A foam cutter's mast rides on two ball blocks, one above the other, and this part joins them. Datum: centre of the lower block's face; x across, v up.

- Blocks: centres at v 0 and 120, four M4 threads each on a 26 mm square, 5 mm deep.
- Mast: a flat steel face, 60 mm wide, that covers the part's whole front. It has M6 threads at x ±16, v 68 and 156, with round heads 13 mm wide that stand 1.5 mm proud. The M6 x 30 bolts come from the block side.
- Belt: two posts on the block side at x ±16, v 39.7, each with an M3 thread 10 mm deep. The belt pulls up to 46 N, 11 mm behind the part.

Mast and bow weigh 7 kg and tilt the joint forward with 6 N m. The blocks must stay in one plane. 100 a year, indoors.

Since the mast covers the front, every screw head there has to sink below the surface. That sets the thickness. In bright steel flat, 60 x 15 mm, the M4 and M3 heads lie in 8 mm bores, 7.5 mm deep, and 7.5 mm of steel remains under them. An M4 x 12 screw then enters the block by 4.5 mm of its 5.

The bar is as wide as the mast and 200 mm long, from v -28 to 172. Its top is sawn at 30°. Bright bar is flat enough to seat both blocks without facing.

Each M6 hole has a recess 13.5 mm wide and 1.5 mm deep. It takes the head on the mast's thread, so the mast lies flat and is located by the same four heads. The tilt puts only 6 N m / 88 mm = 68 N on each row of bolts.

All holes are milled from the front in one set-up, which keeps both blocks' patterns true to each other. The seats are masked for the powder coat.

The part in CadQuery (millimetres):

```python
"""X carriage. Seats on both HGH15 blocks at z = 0; the heads of the mast's rivet nuts locate in its front."""

import math
import cadquery as cq

CLEAR = {3: 3.4, 4: 4.5, 5: 5.5, 6: 6.6}
LEAD_IN = 0.4
TUBE_W = 60
RAIL_GAP = 120
BLOCK_P = 26
POST_U = 16
POST_V = 39.7
CARRIAGE_T, CARRIAGE_FOOT, CARRIAGE_TOP, CARRIAGE_SLANT = 15, -28, 172, 30
CARRIAGE_DROP = CARRIAGE_T * math.tan(math.radians(CARRIAGE_SLANT))
CARRIAGE_SINK, CARRIAGE_BORE, NUT_SEAT_D = 7.5, 8, 13.5
MAST_BOLTS = [(x, v) for v in (68, 156) for x in (-16, 16)]
RIVET_NUT_HT = 1.5  # head thickness


def square(pitch, at=(0, 0)):
    return [(at[0] + i * pitch / 2, at[1] + j * pitch / 2) for i in (-1, 1) for j in (-1, 1)]


CARRIAGE_SCREWS = square(BLOCK_P) + square(BLOCK_P, (0, RAIL_GAP))
POSTS = [(s * POST_U, POST_V) for s in (-1, 1)]

carriage = (
    cq.Workplane("YZ")
    .polyline([
        (CARRIAGE_FOOT, 0),
        (CARRIAGE_TOP - CARRIAGE_DROP, 0),
        (CARRIAGE_TOP, CARRIAGE_T),
        (CARRIAGE_FOOT, CARRIAGE_T),
    ])
    .close()
    .extrude(TUBE_W / 2, both=True)
    .faces(">Z")
    .workplane(origin=(0, 0, CARRIAGE_T))
    .pushPoints(CARRIAGE_SCREWS)
    .cboreHole(CLEAR[4], CARRIAGE_BORE, CARRIAGE_SINK)
    .pushPoints(POSTS)
    .cboreHole(CLEAR[3], CARRIAGE_BORE, CARRIAGE_SINK)
    .pushPoints(MAST_BOLTS)
    .cboreHole(CLEAR[6], NUT_SEAT_D, RIVET_NUT_HT)
    .faces(">Z")
    .edges(cq.selectors.RadiusNthSelector(-1))
    .chamfer(LEAD_IN)
)

result = carriage
```
